- Holds a 10 km fibre coil at its distance inside a canister's barrel, and anchors the cone that closes the rear.
- Datum: the barrel's rear end, z into the barrel.
- Barrel: 120 mm outside, 116 mm bore, with a notch below, 4 mm wide and 5.5 mm deep.
- Coil: 0.75 kg. Only its sleeve may be touched: 115 mm outside, 1.2 mm thick, ending at z = 37. The turns begin at z = 40 and reach 112.6 mm across.
- Fibre runs from any turn to a round mouth, 24 mm across, on the axis at z = −50.5. Nothing may stand in its way.
- Cone: seats on a 45° bevel, 120 mm across at z = −1 to 116 mm at z = −3. Two M3 screws pass through cone and barrel at z = 5, left and right, and need threads here. Inside the cone, in line with the barrel's notch, a keyway 4 mm wide runs from z = −1.3 to the skirt's open end and reaches out to radius 61.7.
- Axial load: up to 50 N.
- 2,000 a year.

The fibre's path sets the bore. From the outermost turn, radius 56.3 at z = 40, a straight line to the mouth passes z = 37 at radius 54.8. The sleeve's bore there is at 55.6, so it stays clear, and both lips are rounded in case a slack turn touches them.

The sleeve runs from the barrel's end to z = 37 and meets only the coil's sleeve. Spread round that edge, 50 N is nothing. A flange 120 mm across stops on the barrel and carries the cone's bevel.

Threads cut in plastic would wear whenever the cone comes off, so two bosses take heat-set M3 brass inserts. The bosses are closed and rounded inside and end at radius 50, where the fibre has already moved inward to about 41. A key below fits the barrel's notch and reaches past its surface to guide the cone.

It is moulded in ASA, with two slides for the insert holes.

CAD program (CadQuery, mm):

```python
"""Coil ring. Stops on the barrel's end and bears the coil's sleeve. Its bore and its two blind, rounded bosses lie outside the fibre's way from every turn"""

import math
import cadquery as cq

INSERT_D = 4
DRAFT = 1
FIT_DRAFT = 0.6
LEAD_IN = 0.4
BARREL_D = 120
BARREL_WALL = 2
SLIP = 0.3
CAN_SCREW_AT = 5
CAN_SCREW_TURNS = (0, 180)
INSERT_BOSS_D = 8
INSERT_HOLE_L = 5.5
BOSS_FLOOR = 1.8
KEY_W = 3.6
KEY_L = 4
KEY_R = 61
COIL_Z = 40
COIL_LIP = 3
RING_FLANGE = 3
RING_WALL = 2.4
LINER_LIP = 0.5
BARREL_BORE = BARREL_D - 2 * BARREL_WALL
LINER_R = BARREL_BORE / 2 - SLIP


def lean(depth, angle=DRAFT):
    """How far a drafted face falls away over its depth."""
    return depth * math.tan(math.radians(angle))


def barrel_key(reach, root):
    """The lug under a sleeve, out to the radius reach, from z = root; z runs into the barrel."""
    length = reach - LINER_R + 1
    return (
        cq.Workplane("XY", origin=(0, length / 2 - reach, root))
        .rect(KEY_W, length)
        .extrude(KEY_L - root, taper=DRAFT)
        .faces(">Z")
        .edges("|Y")
        .chamfer(2 * LEAD_IN)
    )


outer, waist, top, land = BARREL_D / 2, LINER_R - RING_WALL, COIL_Z - COIL_LIP, RING_FLANGE - BARREL_WALL
lips = [(waist + lean(top - CAN_SCREW_AT, FIT_DRAFT), top), (waist + lean(CAN_SCREW_AT + RING_FLANGE), -RING_FLANGE)]
rim = LINER_R - lean(top, FIT_DRAFT)

boss = (
    cq.Workplane("YZ", origin=(LINER_R - 1, 0, CAN_SCREW_AT))
    .circle(INSERT_BOSS_D / 2)
    .extrude(-(INSERT_HOLE_L + BOSS_FLOOR - 1))
    .faces("<X")
    .edges()
    .fillet(INSERT_BOSS_D / 3)
)
insert_hole = (
    cq.Workplane("YZ", origin=(LINER_R, 0, CAN_SCREW_AT))
    .circle(INSERT_D / 2)
    .extrude(-INSERT_HOLE_L)
)

ring = (
    cq.Workplane("XZ")
    .polyline([
        (waist, CAN_SCREW_AT),
        lips[0],
        (rim - SLIP, top),
        (rim, top - SLIP),
        (LINER_R, 0),
        (outer - lean(land), 0),
        (outer, -land),
        (BARREL_BORE / 2, -RING_FLANGE),
        lips[1],
    ])
    .close()
    .revolve(360, (0, 0, 0), (0, 1, 0))
)
# the two lips are the next narrowest circles after the waist
ring = ring.edges("%CIRCLE").sort(lambda e: e.radius())[1:3].fillet(LINER_LIP)
ring = ring.union(barrel_key(KEY_R, -land))
for turn in CAN_SCREW_TURNS:
    ring = ring.union(boss.rotate((0, 0, 0), (0, 0, 1), turn))
for turn in CAN_SCREW_TURNS:
    ring = ring.cut(insert_hole.rotate((0, 0, 0), (0, 0, 1), turn))

result = ring
```
